Four of these hang a drone's spray tank from its legs, so 800 go out each year. The leg is an 18 mm tube that leans 22 degrees from upright, its top toward the tank. The tank offers a level round boss, 32 mm across, with an M5 thread. At the level of the boss's top face, the thread's centre is 43 mm inboard of the leg's axis. In a 3 g landing each clamp carries 173 N straight down. The leg may not be drilled here, and the clamp must slide along it during assembly. It lives in spray drift.

An undrilled leg means a friction grip: a split ring, 23 mm outside and 18.15 in the bore, 26 mm long, closed by an M3 screw in a lug on the outboard side. Along the leg the load is 173 × cos 22 = 160 N. With 1 kN in the screw and a friction of 0.15, the ring holds at least 2 × 1,000 × 0.15 = 300 N.

A tongue 14 mm wide and 5 thick leaves the ring at the lean angle, so it lies level on the boss. It bends most where it meets the ring, about 31 mm from the screw: 173 × 0.031 = 5.4 N m, or 90 MPa against 240 in 6061-T6. A 4.2 mm blend eases that corner and lets an 8 mm cutter in.

The clamp is milled: first the side profile with pinch hole and slit, then the plan from both ends. The slanted M5 hole is drilled in a jig.

The part in CadQuery (millimetres):

```python
"""Tank clamp. A pinch ring round z, which runs up the leg, and a tongue that slopes here but lies level on the tank's boss once fitted.

The origin is on the leg's axis, 5 mm lower than the boss's top face; +x points outboard.
"""

import math
import cadquery as cq

CLEAR = {3: 3.4, 4: 4.5, 5: 5.5}  # clearance holes by thread
LEAD_IN = 0.5
SEAT_PLAY = 0.15
BLEND = 4.2
SLIT = 1
GEAR_D = 18
GEAR_SEAT = GEAR_D + SEAT_PLAY
SKID_X = 327
SKID_Z = 16
LEG_LEAN = 22
TEE_D = 23
TEE_EAR_X, TEE_EAR_H, TEE_EAR_W, TEE_SCREW_X = 20, 4.5, 10, 16
TEE_SAW = 50
TEE_SAW_X = 31
LEG_SIN, LEG_COS = math.sin(math.radians(LEG_LEAN)), math.cos(math.radians(LEG_LEAN))
HANGER_Z, HANGER_L, HANGER_W, HANGER_T, HANGER_END = 397, 26, 14, 5, 8
HANGER_AT = (HANGER_Z - SKID_Z) / LEG_COS
HANGER_X = SKID_X - HANGER_AT * LEG_SIN
TANK_TOP = 400
TANK_NUT_X = 128
TANK_BOSS_T = 2


def pinch_cuts(mouth):
    """The bore along z with a lead-in at its lower face, the slit, and the pinch screw's hole along y."""
    seat = GEAR_SEAT / 2
    bore = (
        cq.Workplane("XZ")
        .polyline([(0, mouth), (seat + LEAD_IN, mouth), (seat, mouth + LEAD_IN), (seat, 2 * TEE_D), (0, 2 * TEE_D)])
        .close()
        .revolve(360, (0, 0, 0), (0, 1, 0))
    )
    slit = cq.Workplane("XY").box(TEE_SAW, SLIT, 4 * TEE_D).translate((TEE_SAW_X, 0, 0))
    screw = cq.Workplane("XZ", origin=(TEE_SCREW_X, 0, 0))
    clearance = screw.circle(CLEAR[3] / 2).extrude(-2 * TEE_EAR_H)
    thread = screw.circle(3 / 2).extrude(2 * TEE_EAR_H)
    return bore, slit, clearance, thread


def leaned(x, z):
    """A level offset x and an upright one z, in the frame of a right-hand leg."""
    return x * LEG_COS + z * LEG_SIN, z * LEG_COS - x * LEG_SIN


HANGER_BOLT = (TANK_NUT_X - HANGER_X, TANK_TOP + TANK_BOSS_T - HANGER_Z)  # level and upright, from the origin to the middle of the boss's top face
HANGER_TOP = (HANGER_BOLT[1] + HANGER_T + TEE_D / 2 * LEG_SIN) / LEG_COS

r, (reach, low), top = TEE_D / 2, HANGER_BOLT, HANGER_TOP
root = (-r, (low + r * LEG_SIN) / LEG_COS)

# ring, lug and tongue, seen along the leg
level = cq.Workplane("XY", origin=(0, 0, -2 * HANGER_L))
tongue = HANGER_END - reach
plan = (
    level.circle(r).extrude(4 * HANGER_L)
    .union(level.center(TEE_EAR_X / 2, 0).rect(TEE_EAR_X, 2 * TEE_EAR_H).extrude(4 * HANGER_L))
    .union(level.center(-tongue / 2, 0).rect(tongue, HANGER_W).extrude(4 * HANGER_L))
    .edges("|Z")
    .filter(lambda e: abs(e.Center().x) < r)
    .fillet(BLEND)
)

# the same from the side, with its inward corners blended
side = (
    cq.Workplane("XZ", origin=(0, TEE_D, 0))
    .polyline([
        (-r, top), leaned(reach - HANGER_END, low + HANGER_T), leaned(reach - HANGER_END, low), root,
        (-r, top - HANGER_L), (r, top - HANGER_L),
        (r, -TEE_EAR_W / 2), (TEE_EAR_X, -TEE_EAR_W / 2), (TEE_EAR_X, TEE_EAR_W / 2), (r, TEE_EAR_W / 2), (r, top),
    ])
    .close()
    .extrude(2 * TEE_D)
    .edges(
        cq.selectors.BoxSelector((-r - 1, -1, 0), (-r + 1, 1, top + 1))
        + cq.selectors.BoxSelector((r - 1, -1, -TEE_EAR_W / 2 - 1), (r + 1, 1, TEE_EAR_W / 2 + 1))
    )
    .fillet(BLEND)
)

clamp = plan.intersect(side)
for tool in pinch_cuts(top - HANGER_L):
    clamp = clamp.cut(tool)

x, z = leaned(reach, low)
bolt = (
    cq.Workplane(cq.Plane(origin=(x, 0, z), xDir=(0, 1, 0), normal=(LEG_SIN, 0, LEG_COS)))
    .workplane(offset=-HANGER_T)
    .circle(CLEAR[5] / 2)
    .extrude(3 * HANGER_T)
)
clamp = clamp.cut(bolt)

result = clamp
```
